A flexible cover is needed for the sliding joint next to a car's gearbox, to hold about 100 g of grease and keep out water and salt. Positions are from the housing's mouth, minus toward the shaft.

- Housing: 72 mm across, clamped at +9 mm.
- Shaft: 27 mm across, clamped at -78.5 mm at ride height; it thickens to 38 mm at -98 mm.
- Both seats have a groove 0.8 mm deep with a round floor of 3 mm radius. Clamps are 7 mm wide.
- The shaft moves 18 mm in, at up to 12 degrees, and 12 mm out, at up to 20 degrees.
- It turns at up to 1,700 rpm.
- Room: 95 mm across, clamps included.
- -40 to 100 °C, briefly 120 °C.
- 200,000 a year.

Length and angle change together here, so I use bellows with a 2 mm wall. The crests grow from 62 mm at the shaft to 81 mm at the housing, and every fold is rounded so that it rolls rather than creases. The last root is 74.5 mm inside, clear of the 72 mm housing.

Each collar has a bead that fills the seat's groove, so the clamp seals it and the groove holds it against the pull. Small lips keep the 7 mm clamps from walking off the ends.

Chloroprene rubber stays flexible in the cold and resists grease and ozone. It also suits the mould: the boot is stripped off a one-piece core, and its tightest root, 40 mm inside, must stretch 45% over a 58 mm crest. Spells at 120 °C are near what this rubber stands, so ageing is to be tested.

The model, in CadQuery:

```python
"""Inner boot."""

import math
import cadquery as cq

SHANK_D = 27
INNER_END = dict(seat=46.5, reach=151)
SEAT_GROOVE_R, SEAT_GROOVE_DEPTH = 3, 0.8  # takes a boot's bead
HOUSING_D = 72
HOUSING_L = 81
HOUSING_SEAT = 72
SPIDER_Z = 55
BOOT_WALL = 2
INNER_FOLDS = [(-74, 31, -1.5), (-65, 62, 4.5), (-57, 44, -2), (-48, 70, 5.5), (-38, 52, -2.5), (-27, 76, 6),
               (-15, 62, -3), (-6.5, 79, 3.5), (-3.5, 78.5, -0.8), (0.5, 81, 4.5), (5, 77, -1)]
INNER_LIP = 3
LIP_H = 0.8
INNER_BAND = 7


def bellows(folds, wall):
    """The half section of a boot's folds: arcs of even wall, joined by their common tangents."""
    centres = [(d / 2 - radius, z) for z, d, radius in folds]
    normals = [0]  # angles from the radial direction
    for (ra, za), (rb, zb), fa, fb in zip(centres, centres[1:], folds, folds[1:]):
        length = math.hypot(rb - ra, zb - za)
        normals.append(math.atan2(zb - za, rb - ra) - math.acos((fa[2] - fb[2]) / length))
    normals.append(0)

    def arcs(depth):
        return [[(r + (fold[2] - depth) * math.cos(n), z + (fold[2] - depth) * math.sin(n))
                 for n in (n0, (n0 + n1) / 2, n1)]
                for (r, z), fold, n0, n1 in zip(centres, folds, normals, normals[1:])]

    # up the outside, then back down the inside
    outline = arcs(0) + [arc[::-1] for arc in reversed(arcs(wall))]
    start, middle, end = outline[0]
    section = cq.Workplane("XZ").moveTo(*start).threePointArc(middle, end)
    for start, middle, end in outline[1:]:
        section = section.lineTo(*start).threePointArc(middle, end)
    return section.close()


def collar(bore, outside, start, edge, way, lip):
    """A collar from start to its lip, which stands out beyond edge."""
    lip_r = outside / 2 + LIP_H
    end = edge + way * lip
    return (
        cq.Workplane("XZ")
        .moveTo(bore / 2, start)
        .lineTo(outside / 2, start)
        .lineTo(outside / 2, edge)
        .lineTo(lip_r - 0.4, edge)
        .tangentArcPoint((0.4, way * 0.4))
        .lineTo(lip_r, end - way * 0.8)
        .tangentArcPoint((-0.8, way * 0.8))
        .lineTo(bore / 2, end)
        .close()
        .revolve(360, (0, 0, 0), (0, 1, 0))
    )


def bead(bore, z):
    """The round bead inside a collar, which sits in the seat's groove."""
    half_w = math.sqrt(SEAT_GROOVE_R**2 - (SEAT_GROOVE_R - SEAT_GROOVE_DEPTH) ** 2)
    return (
        cq.Workplane("XZ")
        .moveTo(bore / 2, z - half_w)
        .threePointArc((bore / 2 - SEAT_GROOVE_DEPTH, z), (bore / 2, z + half_w))
        .close()
        .revolve(360, (0, 0, 0), (0, 1, 0))
    )


def boot(folds, band, lip, small_seat, large_seat):
    """Seats are (diameter, z of the clamp). Each collar has a bead under its clamp and a lip behind it."""
    body = bellows(folds, BOOT_WALL).revolve(360, (0, 0, 0), (0, 1, 0))
    for (start, outside, _), (bore, z), way in ((folds[0], small_seat, -1), (folds[-1], large_seat, 1)):
        edge = z + way * (band / 2 + 0.2)
        body = body.union(collar(bore, outside, start, edge, way, lip)).union(bead(bore, z))
    return body


small_seat = INNER_END["seat"] - INNER_END["reach"] + HOUSING_L - SPIDER_Z

result = boot(INNER_FOLDS, INNER_BAND, INNER_LIP, (SHANK_D, small_seat), (HOUSING_D, HOUSING_L - HOUSING_SEAT))
```
